This is the fixed, lowest section of a hand-winched telescopic mast, welded upright on a foot plate; heights are from its lower end. A 95.25 mm square tube slides inside and needs about 6 mm a side for guides and a 4 mm rope. The top of its foot travels from 114 to 899 mm and must be caught there, whichever way it leans. On the winch side a rope sheave, 56 mm across and 14 mm wide, turns on an axle 20.5 mm outside the face and 58 mm below the top. Lowered, the next sheave hangs down to 1,187 mm, and a cap on this mouth takes 8 mm. A 12 mm pin crosses at 506 mm, parallel to the sheave's axle, and at 821 mm, square to it. Wind bends the foot with 1,300 N·m. Outdoors; 600 a year.

Stock square tube of 114.3 mm with 3.175 mm walls leaves 6.35 mm round the sliding tube; the next size down, 101.6 mm, would leave nothing. In S235 the wind's 1,300 N·m on 49,400 mm³ gives 26 MPa. Being square, it also keeps the inner tube from turning.

Sawn to 1,171 mm, it leaves 8 mm between its cap and the next sheave, and still holds 272 mm of the raised tube. A slot of 58 x 15.5 mm lets the sheave reach through the wall, so the rope drops between the tubes. Four 8 mm holes at 903 mm take stop screws, two on the winch side and two opposite, so a leaning foot still meets one. The pin's holes are 12.5 mm, through both walls.

After the fittings are welded on, the tube is hot-dip galvanised.

CAD program (CadQuery, mm):

```python
"""Outer tube."""

import cadquery as cq

SHEET = 3.04
PLATE = 4.76
SLAB = 9.53
SIDES = (-1, 1)
RUNNER_H = 76.2
DECK_Z = RUNNER_H + SHEET
WALL = 3.175
TUBE_R = 6.35
STROKE = 785
TUBE = (114.3, 95.25, 76.2, 57.15, 38.1)
TOP = (1260, 1362, 1490, 1625, 1752)
STOP_Z, STOP_Y, STOP_D = 992, 22, 8
BACK_STOP_Y = 32  # a second pair of stop bolts faces the first, so that the foot plate is caught whichever way it leans
SLIDER_T = 16
SEAT_H = 60
FOOT_PITCH = SLAB + SLIDER_T + SEAT_H
FOOT = [DECK_Z + SLAB] + [STOP_Z - STOP_D / 2 - STROKE + i * FOOT_PITCH for i in range(4)]
POST_H = FOOT[1] - SLAB - SEAT_H - FOOT[0]
PIN_D = 12
PIN_PLAY = 0.5
LOCK_Z, LOCK_D = 595, 18  # the sliding tubes' holes may lie 3 off
SAFETY_Z = FOOT[0] + POST_H + STROKE - PIN_D / 2 - 3  # just under the winch bracket's rim, where the R-clip goes in from above
AXLE_L = 25
AXLE_DOWN = 58
SHEAVE_SLOT = 58
CHEEK_GAP = AXLE_L - 2 * PLATE


def at(point, way):
    """A workplane at a point, with its z axis along a direction."""
    return cq.Workplane(cq.Plane(origin=point, normal=way))


def box_tube(w, h, wall, r, length):
    outer = cq.Workplane("XY").rect(w, h).extrude(length).edges("|Z").fillet(r)
    inner = (
        cq.Workplane("XY")
        .rect(w - 2 * wall, h - 2 * wall)
        .extrude(length)
        .edges("|Z")
        .fillet(r - wall)
    )
    return outer.cut(inner)


def stop_screws(i):
    """The screws that end the next tube's travel: a point on this tube's face, and the way out."""
    z = FOOT[i + 1] + STROKE + STOP_D / 2 - FOOT[i]
    if i == 0:
        return [((a * TUBE[i] / 2, s * y, z), (a, 0, 0)) for a, y in zip(SIDES, (STOP_Y, BACK_STOP_Y)) for s in SIDES]
    return [((0, s * TUBE[i] / 2, z), (0, s, 0)) for s in SIDES]


def pin_holes(i):
    """The lock pin's holes through both walls of a tube: a point on its face, the way out, and the diameter."""
    lock = ((0, -TUBE[i] / 2, LOCK_Z - FOOT[i]), (0, -1, 0), LOCK_D if i else PIN_D + PIN_PLAY)
    safety = ((TUBE[i] / 2, 0, SAFETY_Z - FOOT[i]), (1, 0, 0), PIN_D + PIN_PLAY)
    return [lock] if i else [lock, safety]


i = 0

tube = box_tube(TUBE[i], TUBE[i], WALL, TUBE_R, TOP[i] - FOOT[i])

for point, way, d in pin_holes(i):
    tube = tube.cut(at(point, way).circle(d / 2).extrude(-TUBE[i]))

sheave_slot = (
    cq.Workplane("YZ", origin=(-TUBE[i] / 2, 0, TOP[i] - FOOT[i] - AXLE_DOWN))
    .slot2D(SHEAVE_SLOT, CHEEK_GAP, 90)
    .extrude(WALL)
)
tube = tube.cut(sheave_slot)

for point, way in stop_screws(i):
    tube = tube.cut(at(point, way).circle(STOP_D / 2).extrude(-WALL))

result = tube
```
